A survey drone's equipment bay needs a lid that lifts off by hand at every battery change. Measure from the body's nose (y aft), belly (z up) and centre plane.

The bay's mouth is 82 mm wide with 10 mm corners, from y 150 to 368. Seen from the side, the seat drops from y 121, z 167 to y 138, z 153, then rises in an arc through y 255, z 169.5 to y 372, z 181. The lid's outside continues the body, whose crown rises from z 170 at y 150 to z 200 at y 372.

Fixed to the lid are a retaining tongue, 24 mm wide, with its top at z 146 from y 118 to 175, and a latch, 24 x 31 x 7 mm, flush with the top at the rear edge. The latch's 10 mm wide bolt reaches 15.5 mm down. Two 16 mm screw knobs stand below, centred on y 342, z 165.

Suction in a dive is about 6 N. Keep it light. We need 2,000 a year.

The lid carries only 6 N, spread over its whole area, so moulded foam is enough, and it matches the body's surface.

A spigot 4 mm deep locates it in the mouth. Its sides are drafted, so it enters loosely and centres as it goes down. Deeper would not do: at y 342 the spigot's underside is at about z 174.5, and the knobs reach z 173. At the front a thicker pad reaches down to z 146 to take the tongue.

The middle is hollowed from below over about 70 x 153 mm, which leaves a 4.5 mm crown. Foam stays solid round the latch's pocket and over the tongue, where the forces enter. The gap is 0.6 mm at the rear edge. At the front, where the lid tips as it opens, it widens from nothing at y 138 to about 0.8 mm at the outside, measured along y. A 16 mm finger notch in each side, at y 326, gives a grip near the latch.

The part in CadQuery (millimetres):

```python
"""Hatch."""

import math
import cadquery as cq

BOND = 0.1  # glue line round what is set into foam
DRAFT = 1.5
POD_WALL = 4.5
POD_ROWS = [(0, 10, 65, 85), (4, 19, 57, 94), (12, 28, 48, 103), (33, 39, 32, 120), (60, 47, 20, 135),
            (100, 56, 8, 153), (150, 63, -1, 170), (200, 66, -3, 182), (250, 67, -3, 191), (300, 66, -3, 197),
            (372, 63, -3, 200), (470, 57, -1, 200), (537, 51, 4, 199), (568, 46, 7, 198), (605, 34, 12, 197)]
POD_FULL, POD_WAIST = 3, 0.43  # superellipse power, and the height of the widest line
POD_TOP = 200
HATCH_LINE = [(121, 167), (138, 153), (255, 169.5), (372, 181)]  # its seat, seen from the side
HATCH_BACK, HATCH_GAP = HATCH_LINE[-1][0], 0.6
MOUTH_HALF, MOUTH_FRONT, MOUTH_BACK, SPIGOT = 41, 150, 368, 4
TONGUE_W, TONGUE_L, TONGUE_TIP, TONGUE_TOP = 24, 57, 118, 146
NOTCH_AT, NOTCH_D, NOTCH_Z = (49.5, 326), 16, 181.5  # finger notches
LATCH_W = 24
LATCH_L = 31
LATCH_H = 7
BOLT_W = 10
BOLT_DROP = 15.5
SIDES = (1, -1)  # left, right
LATCH = (0, HATCH_BACK, POD_TOP)


def faired(rows, count):
    """Rows at even steps, on curves that pass through the given ones without overshoot."""
    steps = [math.hypot(b[0] - a[0], 3 * (b[1] - a[1])) for a, b in zip(rows, rows[1:])]
    rates = [[(v - u) / h for u, v in zip(a, b)] for a, b, h in zip(rows, rows[1:], steps)]
    inner = [[2 * p * q / (p + q) if p * q > 0 else 0 for p, q in zip(a, b)] for a, b in zip(rates, rates[1:])]
    slopes = [rates[0], *inner, rates[-1]]
    for i in range(count):
        s, k = i * sum(steps) / (count - 1), 0
        while k < len(steps) - 1 and s > steps[k]:
            s, k = s - steps[k], k + 1
        t, h = s / steps[k], steps[k]
        yield [(1 + 2 * t) * (1 - t) ** 2 * a + t * (1 - t) ** 2 * h * p + t * t * (3 - 2 * t) * b + t * t * (t - 1) * h * q
               for a, b, p, q in zip(rows[k], rows[k + 1], slopes[k], slopes[k + 1])]


def hull(rows, full, waist=0.5, count=24):
    """A body lofted along y through superellipses."""
    sections = []
    for y, half, low, high in faired(rows, count):
        mid, points = low + waist * (high - low), []
        for k in range(24):
            c, s = -math.cos((k + 0.5) * math.pi / 12), math.sin((k + 0.5) * math.pi / 12)
            r = (abs(c) ** full + abs(s) ** full) ** (-1 / full)
            points.append(cq.Vector(half * r * c, y, mid + r * s * (high - mid if s > 0 else mid - low)))
        edge = cq.Edge.makeSpline(points, periodic=True, parameters=list(range(25)))
        sections.append(cq.Wire.assembleEdges([edge]))
    return cq.Workplane(obj=cq.Solid.makeLoft(sections))


def pocket(at, size, floor, mouth, radius=1):
    """A drafted pocket that has the given size on its floor, and opens up or down to its mouth."""
    depth = abs(mouth - floor)
    grow = depth * math.tan(math.radians(DRAFT))
    outline = cq.Sketch().rect(size[0] + 2 * grow, size[1] + 2 * grow).vertices().fillet(radius + grow)
    plane = cq.Plane((*at, mouth), (1, 0, 0), (0, 0, 1 if floor > mouth else -1))
    return cq.Workplane(plane).placeSketch(outline).extrude(depth, taper=DRAFT)


def above_hatch_line(drop=0, gap=0):
    """All that lies over the hatch's seat, lowered by drop. A gap shortens both ends; a negative one lengthens the front."""
    front, knee, middle, back = [(y, z - drop) for y, z in HATCH_LINE]
    room = (
        cq.Workplane("YZ")
        .moveTo(*knee)
        .threePointArc(middle, back)
        .lineTo(back[0], 230)
        .lineTo(front[0] + 2 * gap, 230)
        .lineTo(front[0] + 2 * gap, front[1])
        .close()
        .extrude(80, both=True)
    )
    if gap > 0:
        room = room.cut(cq.Workplane("XY", origin=(-90, HATCH_BACK - gap, 100)).box(180, 30, 140, centered=False))
    return room


pod_skin = hull(POD_ROWS, POD_FULL, POD_WAIST, 36)

# locates it in the mouth
spigot = (
    pocket((0, (MOUTH_FRONT + MOUTH_BACK) / 2), (2 * MOUTH_HALF - 2.4, MOUTH_BACK - MOUTH_FRONT - 2.4), 140, 190, 9)
    .intersect(above_hatch_line(SPIGOT))
    .union(pocket((0, MOUTH_FRONT + 15), (TONGUE_W + 6, 24), TONGUE_TOP, 165, 3))
    .cut(above_hatch_line(-1))
)

front, back = TONGUE_TIP + TONGUE_L + 7, HATCH_BACK - LATCH_L - 6
hollow = (
    pocket((0, (front + back) / 2), (2 * (MOUTH_HALF - 6), back - front), POD_TOP, 140, 6)
    .intersect(pod_skin.translate((0, 0, -POD_WALL)))
)

notches = (
    cq.Workplane("XY", origin=(0, 0, NOTCH_Z))
    .pushPoints([(side * NOTCH_AT[0], NOTCH_AT[1]) for side in SIDES])
    .circle(NOTCH_D / 2)
    .extrude(15, both=True)
)

hatch = (
    pod_skin
    .intersect(above_hatch_line(gap=HATCH_GAP))
    .union(spigot)
    .cut(hollow)
    .cut(pocket((0, 2 - LATCH_L / 2), (LATCH_W + BOND, LATCH_L + 4 + BOND), -LATCH_H, 2).translate(LATCH))
    .cut(pocket((0, 0), (BOLT_W + 2, 22), -BOLT_DROP - 0.5, 2).translate(LATCH))
    .cut(notches)
)

result = hatch
```
